Design the frame to which three removable roof panels of a cargo vehicle are fixed. It ties the tops of the box walls together. Datum: the middle of the roof, x across, y along.

- Lies inside walls that leave 777 × 1,297, with corners of 98.5 radius
- Panels meet at y ±180; a tube 20 wide runs under each joint and carries a leaning person
- Panels are held by M4 screws in rows at x ±366, y ±626, y ±164 and y ±196, no more than 125 apart
- Foam strips 14 wide follow these rows; each panel must stop 2 above the frame to squeeze them evenly
- A mast plate 310 × 170, centred at y 505, lies in the same layer as the frame
- The rest stays open for access from above
- Rain and road vibration
- 200 a year

Fifty-six screw points must line up with three panels, so I cut the frame from one 5052 sheet by laser. A frame welded from strips would warp and move the holes.

The rim is 32.5 mm wide, which takes the 14 mm foam and leaves over 6 mm of metal between a hole and the opening. A bar 50 mm wide crosses at each joint and carries both neighbouring screw rows, 32 mm apart. The tube below takes the bending there, so the bar can stay flat. Inner corners at the bars have 10 mm radii.

The sheet is 4 mm thick. That gives pressed-in standoffs a firm seat, and their 2 mm of extra length stops the panels at the right height. The holes are 7.1 mm, at most 122 mm apart.

Three large openings remain, and the end one clears the mast plate on all sides. The frame weighs about 2.1 kg. It is welded to the walls and powder-coated with them.

The part in CadQuery (millimetres):

```python
"""Roof frame. The rim round the roof, with a bar under each seam."""

import cadquery as cq

SKIN = 1.5
PLATE = 4
STANDOFF_D = {3: 4.2, 4: 7.1}
WIDTH = 780
CORNER = 100
LENGTH = 1300
SIDE, END = WIDTH / 2, LENGTH / 2
ROOF_SEAM, ROOF_RIM, ROOF_BAR = 180, 34, 50
ROOF_EDGE_SCREW = 24
ROOF_SEAM_SCREW = 16
ROOF_SPANS = {"end": 5, "side": 3, "seam": 6}  # gaps between screws in a row, 122 mm at most; there the foam, 3 mm thick and squeezed to 2, lifts a panel by 0.2 mm


def ears(at, reach):
    """Two screw points, one on each side of a point along x."""
    return [(at[0] - reach, at[1]), (at[0] + reach, at[1])]


def spaced(first, last, spans):
    return [first + (last - first) * k / spans for k in range(spans + 1)]


ROOF_SCREW_X, END_SEAM_Y, MIDDLE_SEAM_Y = SIDE - ROOF_EDGE_SCREW, ROOF_SEAM + ROOF_SEAM_SCREW, ROOF_SEAM - ROOF_SEAM_SCREW
SEAM_SCREW_X = spaced(-ROOF_SCREW_X, ROOF_SCREW_X, ROOF_SPANS["seam"])
END_ROOF_SCREWS = ([(x, ROOF_EDGE_SCREW - END) for x in spaced(CORNER - SIDE, SIDE - CORNER, ROOF_SPANS["end"])] + [(x, -END_SEAM_Y) for x in SEAM_SCREW_X]
                   + [screw for y in spaced(END_SEAM_Y, END - CORNER, ROOF_SPANS["side"])[1:] for screw in ears((0, -y), ROOF_SCREW_X)])
MIDDLE_ROOF_SCREWS = ([(x, s * MIDDLE_SEAM_Y) for x in SEAM_SCREW_X for s in (-1, 1)]
                      + [screw for y in spaced(-MIDDLE_SEAM_Y, MIDDLE_SEAM_Y, ROOF_SPANS["side"])[1:-1] for screw in ears((0, y), ROOF_SCREW_X)])
ROOF_SCREWS = END_ROOF_SCREWS + MIDDLE_ROOF_SCREWS + [(x, -y) for x, y in END_ROOF_SCREWS]

bars = cq.Workplane("XY").pushPoints([(0, -ROOF_SEAM), (0, ROOF_SEAM)]).rect(WIDTH, ROOF_BAR).extrude(PLATE)
openings = (
    cq.Workplane("XY")
    .rect(WIDTH - 2 * ROOF_RIM, LENGTH - 2 * ROOF_RIM)
    .extrude(PLATE)
    .edges("|Z")
    .fillet(CORNER - ROOF_RIM)
    .cut(bars)
    .edges("|Z")
    .filter(lambda e: abs(e.Center().y) < ROOF_SEAM + ROOF_BAR)
    .fillet(10)
)

frame = (
    cq.Workplane("XY")
    .rect(WIDTH - 2 * SKIN, LENGTH - 2 * SKIN)
    .extrude(PLATE)
    .edges("|Z")
    .fillet(CORNER - SKIN)
    .cut(openings)
    .faces(">Z")
    .workplane(origin=(0, 0, PLATE))
    .pushPoints(ROOF_SCREWS)
    .hole(STANDOFF_D[4])
)

result = frame
```
